Design the foot of a satellite antenna that stands on a drone, outside its plastic shell. The datum is the antenna's axis on the top face of the metal block below the shell.

- Block: M4 threads at (±14, ±15) mm, and between them a slot along x, 12 mm wide and 2.4 mm deep, for the jack and its lead.
- Shell: lies between z = 1.5 and 4.5 mm and shifts along x by up to 1.2 mm with heat and damp. It has a 10 mm hole over each thread and a 26 mm hole in the middle. It must carry no load, and all holes must be covered.
- Antenna: 27.5 mm in diameter, 42.5 mm tall, 17 g, screwed by hand on an SMA jack.
- Jack: 1/4-36 thread, 11 mm long above its hexagon, 5 mm of it inside the antenna. It is sealed, and reaches 8 mm below the panel that it is clamped to, where its lead leaves sideways. Its nut is 8 mm across flats and 2 mm high. It is fitted before the base goes on.
- Rain, vibration, and knocks from hands. 600 are needed a year.

The antenna must stand on the block while the shell moves between them. Four feet, 6.5 mm in diameter and 6 mm long, pass through the 10 mm holes with 1.75 mm to spare all round. At full shift 0.55 mm of that is left: 0.25 mm for the play of the M4 screws in their 4.5 mm holes, and 0.3 mm for the errors of the holes' places. Feet of 7.5 mm would leave only 0.05 mm for both, and the shell could bear on them. Each foot has 17 mm² to bear a screw's pull of 2.5 kN, which makes 145 MPa, about half the yield strength of 6061-T6. They hold the plate 1.5 mm above the shell, a gap for elastic sealant.

The plate, 40 x 41 x 3 mm, covers the holes; at full shift the sealant closes the last 0.2 mm. Around the middle rises a cup with a bore of 27.8 mm, which supports the antenna sideways so that a knock doesn't bend the jack. Its seat is 6 mm above the plate's underside: the jack's 11 mm of thread less the 5 mm that enter the antenna.

The jack is clamped through a 2.5 mm floor, and a 14 mm recess leaves room for a socket round its nut. Rain runs down the antenna into the cup, and without a drain it would stand round the jack. So a slot 3 mm wide, milled from above along x, leads from the recess through cup and flare to the plate's edge, level with the recess's floor. A flare stiffens the cup's root and is cut away at the four screw heads. 6061 is milled from both sides; a casting tool would hardly pay at 600 a year.

CAD program (build123d, mm):

```python
"""Antenna base. The plate's underside is z = 0, 6 mm above the block's top face."""

import math
from build123d import *

PAD_X, PAD_Y = 28, 30  # screw pattern
PAD_L, PAD_W = 40, 41
PAD_FOOT_D = 6.5  # leaves the shell room to move
PAD_FOOT_L = 6
PAD_SPOT_D, PAD_SPOT = 8, 1  # seats of the screws' heads
GNSS_D = 27.5
GNSS_FLANGE_T, GNSS_SEAT, GNSS_RIM, GNSS_CUP_D, GNSS_WALL, GNSS_SKIRT_W, GNSS_FLARE = 3, 6, 12, GNSS_D + 0.3, 1.5, 3.2, 30
GNSS_NUT_ROOM = 14
SMA_HOLE = 6.5
SMA_PANEL = 2.5
DRAIN_W = 3  # lets the rain out of the recess
CLEAR = {3: 3.4, 4: 4.5, 5: 5.5}


def tan(angle):
    return math.tan(math.radians(angle))


def turned(points):
    """The section (radius, z) of a round piece."""
    with BuildSketch(Plane.XZ, mode=Mode.PRIVATE) as section:
        Polygon(*points, align=None)
    return section.sketch.faces()[0]


PAD_SCREWS = [(x * PAD_X / 2, y * PAD_Y / 2) for x in (1, -1) for y in (1, -1)]


def pad_outline():
    with BuildSketch() as outline:
        RectangleRounded(PAD_L, PAD_W, 4)
    return outline.sketch


def pad_feet(z):
    with BuildSketch(Plane.XY.offset(z)) as feet:
        with Locations(*PAD_SCREWS):
            Circle(PAD_FOOT_D / 2)
    return feet.sketch


GNSS_CUP_R = GNSS_D / 2 + GNSS_WALL
GNSS_SKIRT_R, GNSS_SKIRT_TOP = GNSS_CUP_R + GNSS_SKIRT_W, GNSS_FLANGE_T + GNSS_SKIRT_W / tan(GNSS_FLARE)

with BuildPart() as base:
    extrude(pad_outline(), amount=GNSS_FLANGE_T)
    extrude(pad_feet(0), amount=-PAD_FOOT_L)
    revolve(turned([(0, GNSS_FLANGE_T), (GNSS_SKIRT_R, GNSS_FLANGE_T), (GNSS_CUP_R, GNSS_SKIRT_TOP), (GNSS_CUP_R, GNSS_RIM), (0, GNSS_RIM)]), Axis.Z)
    with Locations((0, 0, GNSS_RIM)):
        Hole(GNSS_CUP_D / 2, GNSS_RIM - GNSS_SEAT)
        CounterBoreHole(SMA_HOLE / 2, GNSS_NUT_ROOM / 2, GNSS_RIM - SMA_PANEL)
        with Locations(*PAD_SCREWS):
            CounterBoreHole(CLEAR[4] / 2, PAD_SPOT_D / 2, GNSS_RIM - GNSS_FLANGE_T + PAD_SPOT)
    with Locations((0, 0, SMA_PANEL)):  # drain, from the recess to the plate's edge
        Box(PAD_L, DRAIN_W, GNSS_RIM, align=(Align.MIN, Align.CENTER, Align.MIN), mode=Mode.SUBTRACT)

result = base.part
```
